Wash liquid can well up round an injection port on the deck of a sampler. Please design what catches it, holds a surge of 10 ml and leads it to a drain.

Datum: port axis and deck top, y positive toward the front. The deck has a 12.2 mm hole for the port's stem, with a 5 mm notch reaching 13 mm rearward for its hose, a 7 mm drain hole at y -25, and M2.5 threads at x ±9.7. An open gutter runs under these openings and carries off what drips through. The port's flange is 26.5 mm across and 6.2 thick. It rests in this piece, is lifted out by hand with its hose, and carries a downward-facing magnet at x ±9.7 to hold it.

A plate holder passes 10.5 mm above the deck, with a rail that hangs 0.5 mm lower, and a saddle comes as near as y 17. The probe's arm comes down over the port, at its stop to 8.7 mm above the deck. To the rear and sides 60 mm is free. Saline, diluted bleach. 400 a year.

The probe's arm limits the height, so the basin gains its volume in plan. Outside it is 50 x 62 x 8.5 mm, from y -46 to 16, which leaves 0.2 mm under the arm at its stop, 1.5 mm under the holder's rail and 1 mm to the saddle. Inside, 45.6 x 57.6 x 6.2 mm less the flange holds about 12.8 ml.

It is milled from rigid PVC, which withstands both saline and diluted bleach. Black anodised 6061 would do for saline, but not for the bleach, which even diluted is alkaline, eats the anodic film and pits the metal. Walls are 2.2 mm and the floor 2.3. The countersinks leave 0.9 mm of that floor under them, so tighten the screws only lightly. The inside corners have a 3.2 mm radius for the cutter, and are easy to wipe.

The floor repeats the deck's stem hole, notch and 7 mm drain, so the port and its hose lift straight out. The flange just covers the notch. It does not seal, and what seeps under it drips through the deck into the gutter.

Two countersunk screws hold the tray at x ±9.7. Made of magnetic stainless, their heads also draw the port's magnets, so no separate steel is needed. Such steel pits in saline and bleach: rinse the screws with water after use, and renew them when they rust. The flange's top lies level with the rim.

CAD program (CadQuery, mm):

```python
"""Overflow tray, milled from rigid PVC."""

import cadquery as cq

TRAY_W, TRAY_Y, TRAY_H, TRAY_WALL, TRAY_FLOOR, DRAIN_Y, DRAIN_D = 50, (-46, 16), 8.5, 2.2, 2.3, -25, 7
PORT_STEM = 12
MAGNET_X = 9.7
DRAIN_TUBE_START = 2.3
DRAIN_TUBE_LEGS = (4, 7)
DRAIN_TUBE_R = 4
DRAIN_TUBE_Y = DRAIN_TUBE_START + DRAIN_TUBE_LEGS[0] + DRAIN_TUBE_R  # from the port's axis to the leg that hangs down

TRAY_SCREWS = [(-MAGNET_X, 0), (MAGNET_X, 0)]


def port_opening():
    """The hole for the port's stem, with a notch that lets its drain and hose pass."""
    reach = DRAIN_TUBE_Y + 0.2
    stem = cq.Workplane("XY").circle((PORT_STEM + 0.2) / 2).extrude(TRAY_FLOOR)
    notch = cq.Workplane("XY").center(0, -reach / 2).slot2D(reach + 5, 5, 90).extrude(TRAY_FLOOR)
    return stem.union(notch)


(y0, y1), w = TRAY_Y, TRAY_WALL
pocket = (
    cq.Workplane("XY", origin=(0, (y0 + y1) / 2, TRAY_FLOOR))
    .rect(TRAY_W - 2 * w, y1 - y0 - 2 * w)
    .extrude(TRAY_H - TRAY_FLOOR)
    .edges("|Z")
    .fillet(3.2)
)
drain = cq.Workplane("XY", origin=(0, DRAIN_Y, 0)).circle(DRAIN_D / 2).extrude(TRAY_FLOOR)

tray = (
    cq.Workplane("XY", origin=(0, (y0 + y1) / 2, 0))
    .rect(TRAY_W, y1 - y0)
    .extrude(TRAY_H)
    .edges("|Z")
    .fillet(1)
    .cut(pocket)
    .cut(port_opening())
    .cut(drain)
    .copyWorkplane(cq.Workplane("XY", origin=(0, 0, TRAY_FLOOR)))
    .pushPoints(TRAY_SCREWS)
    .cskHole(2.9, 5.7, 90)  # screws of magnetic stainless here draw the port's magnets
)

result = tray
```
